Swinging arms on a field robot, two for its bumper and two for its spray bar, each need a fixed bearing surface on a flat aluminium wall, which makes 48 a year. Each arm is 12 mm thick with a dry bush of 20 mm bore, whose 1.5 mm flange runs against the wall; an M12 bolt drawn to about 18 kN passes through the middle and into the wall. Knocks reach 1 kN across the axis, and the place is muddy and seldom serviced.

An M12 bolt alone is too thin for the bush, and tightening it would pinch the arm. A headed steel sleeve solves both: the bolt clamps the sleeve to the wall, and the arm turns on it freely.

The running surface is 19.96 mm across, for the 20 mm bush, and 15 mm long. Arm and flange take 13.5 mm, so 1.5 mm of room is left and the clamp force never reaches them. A 30 mm head, 4 mm thick, keeps the arm on.

The bore is 12.5 mm. After the 0.5 mm chamfer, about 160 mm² of end face presses on the wall, which makes 113 MPa at 18 kN. A knock of 1 kN gives the bush only about 4 MPa.

With loads this low, S355 turned from bar is strong enough, but it needs zinc plating against rust, and zinc is too soft for the surface that the bush runs on. It wears through there; the bare steel then rusts in the mud, wears the bush and can stiffen the arm. Before the sleeve is made, its material must change to stainless steel 304, turned to the same sizes and left unplated; its yield strength of about 200 MPa still covers the 113 MPa.

The part in build123d (millimetres):

```python
"""Bumper journal."""

import math
from build123d import *

PIN = 20
PIN_PLAY = 0.04
JOURNAL_L, JOURNAL_HEAD, JOURNAL_BORE = 15, (30, 4), 12.5


def turn(profile, mode=Mode.ADD, at=Plane.XY):
    """Revolves a half section of (radius, z) points."""
    with BuildSketch(Plane(at.origin, at.x_dir, -at.y_dir)) as section:
        Polygon(*profile, align=None)
    revolve(section.sketch, Axis(at.origin, at.z_dir), mode=mode)


def steps(*lands):
    """A stepped outline from (diameter, from, to)."""
    return [(d / 2, z) for d, *ends in lands for z in ends]


def broken(profile, size, *corners):
    """The half section with a chamfer at each of the named corners."""
    out = []
    for k, point in enumerate(profile):
        if point not in corners:
            out.append(point)
            continue
        for other in (profile[k - 1], profile[(k + 1) % len(profile)]):
            share = size / math.dist(point, other)
            out.append(tuple(a + (b - a) * share for a, b in zip(point, other)))
    return out


JOURNAL_END = JOURNAL_L + JOURNAL_HEAD[1]
JOURNAL_SECTION = broken(steps((PIN - PIN_PLAY, 0, JOURNAL_L), (JOURNAL_HEAD[0], JOURNAL_L, JOURNAL_END), (JOURNAL_BORE, JOURNAL_END, 0)),
                         0.5, ((PIN - PIN_PLAY) / 2, 0), (JOURNAL_HEAD[0] / 2, JOURNAL_END))
section = JOURNAL_SECTION

with BuildPart() as piece:
    turn(section)

result = piece.part
```
